Design the driven wheel body of a small toy vehicle. Positions run along the axle from the tyre's mid-plane, outboard positive.

- Runs loose on a fixed steel pin, 1.5 mm across, between cheeks at −5.2 and +1.7.
- Driven 16:1 by a single-start nylon worm, module 0.3, 20 degree flanks, 3.0 mm over the thread. The worm's axis is square to the pin's, 3.8 mm above it, at −3.4.
- Carries a rubber tyre 2 mm wide, 9 mm outside, 3.9 mm bore.
- The drive side sits in a housing with a 6.0 mm round bottom, open at −1.5; fluff should stay out.
- Torque up to 0.77 mN m; wheel load 0.18 N, and about 6 N when the toy is leant on.
- If a child pushes the toy, the tyre must slip before the drive breaks.
- 400,000 a year.

Teeth, tyre seat and bearing fit in one acetal moulding 6.3 mm long, which runs dry on the steel pin and against the nylon worm. The bore is 1.7 mm, so the toy's weight sets the wheel's axis 0.1 mm above the pin's, and 3.7 mm from the worm's.

Sixteen teeth of module 0.3 give 5.4 mm over the tips. They are straight, so the mould opens without turning. Contact with the worm is then only a small spot, but driving loads it with just 0.77 / 2.4 = 0.32 N. A push by hand may put some 5 N on a tooth before the tyre slips, an estimate still to be tested. The mould parts at the teeth's outboard face, so no parting line crosses them.

Between teeth and tyre a 5.2 mm drum fills the housing's mouth to within 0.4 mm and keeps most fluff out. It is also the tyre's inner shoulder.

The rim is smooth and 4.4 mm across. It stretches the tyre by 0.5 mm, enough to drive, yet lets it slip when the toy is pushed. The hubs end 0.2 mm from the inner cheek and 0.4 mm from the outer one, where the gate's scar has room.

The part in CadQuery (millimetres):

```python
"""Wheel."""

from math import acos, cos, degrees, radians, sin, tan
import cadquery as cq

play, lead_in = 0.1, 0.3
fit = 0.2  # clearance across a seat, twice what a moulding strays
far = 30  # past every wall
wheel_x = 13.9
tyre_width = 2
rim_d = 4.4
module, wheel_teeth, pressure_angle = 0.3, 16, 20
tooth_thinning = 0.04
gear_x, gear_width, wheel_hub_d, drum_d = 10.5, 2.9, 3.8, 5.2
gear_overhang = 1.6  # the teeth reach so far outboard of the worm's axis, so that its crest clears the drum through the wheel's side play
gear_side = gear_x + gear_overhang - wheel_x
axle_d = 1.5
axle_play = 0.2
inner_cheek = (6.1, 8.7)
outer_cheek = (15.6, 17.4)
gate_room = 0.4


def polar(length, angle):
    return length * cos(radians(angle)), length * sin(radians(angle))


def make_gear():
    """Involute teeth; a gap lies on X."""
    pitch_r = module * wheel_teeth / 2
    base_r, root, tip = pitch_r * cos(radians(pressure_angle)), pitch_r - 1.25 * module, pitch_r + module
    involute = lambda r: degrees(tan(acos(base_r / r)) - acos(base_r / r))
    half_tooth = lambda r: 90 / wheel_teeth - degrees(tooth_thinning / 2 / pitch_r) + involute(pitch_r) - involute(r)
    radii, foot = [base_r + (tip - base_r) * k / 4 for k in range(5)], half_tooth(base_r)
    right_flank = [polar(r, -half_tooth(r)) for r in radii]
    left_flank = [polar(r, half_tooth(r)) for r in reversed(radii)]
    tooth = (
        cq.Workplane("XY")
        .moveTo(*polar(root - play, -foot))
        .lineTo(*right_flank[0])
        .spline(right_flank[1:], includeCurrent=True)
        .lineTo(*left_flank[0])
        .spline(left_flank[1:], includeCurrent=True)
        .lineTo(*polar(root - play, foot))
        .close()
        .extrude(-gear_width)
        .val()
    )
    teeth = (
        cq.Workplane("XY", origin=(0, 0, gear_side))
        .polarArray(0, 180 / wheel_teeth, 360, wheel_teeth)
        .eachpoint(lambda loc: tooth.moved(loc), useLocalCoordinates=True)
    )
    return cq.Workplane("XY", origin=(0, 0, gear_side)).circle(root).extrude(-gear_width).union(teeth)


def make_wheel():
    """Worm wheel, the drum that shuts its guard, and the rim in one; the tyre's middle lies at z = 0, and +Z points outboard."""
    inner, outer = inner_cheek[1] + fit - wheel_x, outer_cheek[0] - gate_room - wheel_x
    side = tyre_width / 2
    hub_r, bore_r, drum_r, rim_r = wheel_hub_d / 2, (axle_d + axle_play) / 2, drum_d / 2, rim_d / 2
    body = (
        cq.Workplane("XZ")
        .polyline([(bore_r, inner), (hub_r, inner), (hub_r, gear_side), (drum_r, gear_side), (drum_r, -side), (rim_r, -side), (rim_r, side - lead_in),
                   (hub_r, side), (hub_r, outer), (bore_r + lead_in, outer), (bore_r, outer - lead_in)])
        .close()
        .revolve(360, (0, 0, 0), (0, 1, 0))
    )
    bore = cq.Workplane("XY").circle(bore_r).extrude(far / 2, both=True)
    return make_gear().union(body).cut(bore)


result = make_wheel()
```
